Each drive wheel of a warehouse robot turns beside open electronics. A cover has to catch the dust, grit and water that the tyre throws up. Distances x run outward from the robot's middle, heights from the base plate's top; the wheel is centred fore and aft.

- Wheel: 200 mm across from x = 345 to 385, its hub 184 across on to 386, then bevelled to 166 at 395; axle 65 high, moving 11 mm up and down.
- Its gearbox, 136 mm across, comes in from the inner side and moves with it. The arm behind ends at x = 332.
- Base plate: opening 184 mm long under the wheel, outer edge at x = 402; two M4 threaded holes for the cover at x = 384, 118 mm fore and aft of the wheel's middle.
- Above, a skirt of 391 mm inside radius turns about the robot's centre and comes down to 167.
- Removable from above; one on each side, 4,000 a year.

The shape is an arch over the wheel, open outward and below, with a partial wall toward the electronics. At 4,000 a year it is injection moulded; polypropylene shrugs off water and grit and bends when knocked. Walls are 2.5 mm.

The arch is 184 mm high. Inside, 5.6 mm remain above the tyre at the top of its travel. The inner wall is a rim 34 mm wide that leaves an opening for the gearbox, open at the bottom so that the cover drops on from above.

The open side leans in by 6°. It starts at x = 400 and is back to about 381 at the top, which keeps it inside the turning skirt. The other walls have 1° of draft, and the tool opens straight up and down.

Two feet, 3 mm thick, stand outside the arch with holes for M4 screws. Front and rear are alike, so one moulding serves both sides of the robot.

The part in CadQuery (millimetres):

```python
"""Wheel housing. It keeps what the tyre throws out of the electrics. Its open side leans in, to clear the turning skirt. Heights in the program count from the ground, 35 mm below the base plate's top."""

import math
import cadquery as cq

SKIRT_Z = 30
PLATE_T = 5
FLOOR_Z = SKIRT_Z + PLATE_T
HOUSING_X, HOUSING_R, HOUSING_TOP, HOUSING_T, HOUSING_LEAN, HOUSING_RIM, HOUSING_FOOT = (335, 400), 108, 219, 2.5, 6, 34, (26, 19)
DRAFT = 2
CLEAR = {3: 3.4, 4: 4.5, 5: 5.5, 6: 6.6, 8: 9}


def slope(angle):
    return math.tan(math.radians(angle))


HOUSING_FEET = [(384, y) for y in (-118, 118)]
FOOT_T = 3


def oblong(width, depth, radius):
    return cq.Sketch().rect(width, depth).vertices().fillet(radius).reset()


def arch(inset):
    """The wheel housing from the side, or a line so far inside it."""
    r, top, lean = HOUSING_R - inset, HOUSING_TOP - inset, (HOUSING_TOP - FLOOR_Z) / 2 * slope(1)
    points = [(r + lean, FLOOR_Z), (r - lean, top), (lean - r, top), (-r - lean, FLOOR_Z)]
    face = cq.Sketch().polygon([*points, points[0]]).vertices(">Y").fillet(r - 3).reset()
    inner, outer = HOUSING_X
    return cq.Workplane("YZ", origin=(inner, 0, 0)).placeSketch(face).extrude(outer - inner)


def housing_body(inset=0):
    (inner, outer), high = HOUSING_X, HOUSING_TOP - FLOOR_Z
    section = (
        cq.Workplane("XZ")
        .polyline([
            (inner + inset, FLOOR_Z),
            (outer, FLOOR_Z),
            (outer - high * slope(HOUSING_LEAN), HOUSING_TOP),
            (inner + inset + high * slope(1), HOUSING_TOP),
        ])
        .close()
        .extrude(150, both=True)
    )
    return arch(inset).intersect(section)


housing = housing_body()

foot_bottom = oblong(*HOUSING_FOOT, 1)
foot_top = oblong(*[size - 0.2 for size in HOUSING_FOOT], 1).moved(cq.Location(cq.Vector(0, 0, FOOT_T)))
for x, y in HOUSING_FEET:
    foot = cq.Workplane("XY", origin=(x, y, FLOOR_Z)).placeSketch(foot_bottom, foot_top).loft(ruled=True)
    housing = housing.union(foot)

housing = housing.cut(housing_body(HOUSING_T)).cut(arch(HOUSING_RIM))

# The screw holes grow toward the floor.
holes = (
    cq.Workplane("XY", origin=(0, 0, FLOOR_Z))
    .pushPoints(HOUSING_FEET)
    .circle(CLEAR[4] / 2 + FOOT_T * slope(DRAFT))
    .extrude(FOOT_T, taper=DRAFT)
)

result = housing.cut(holes)
```
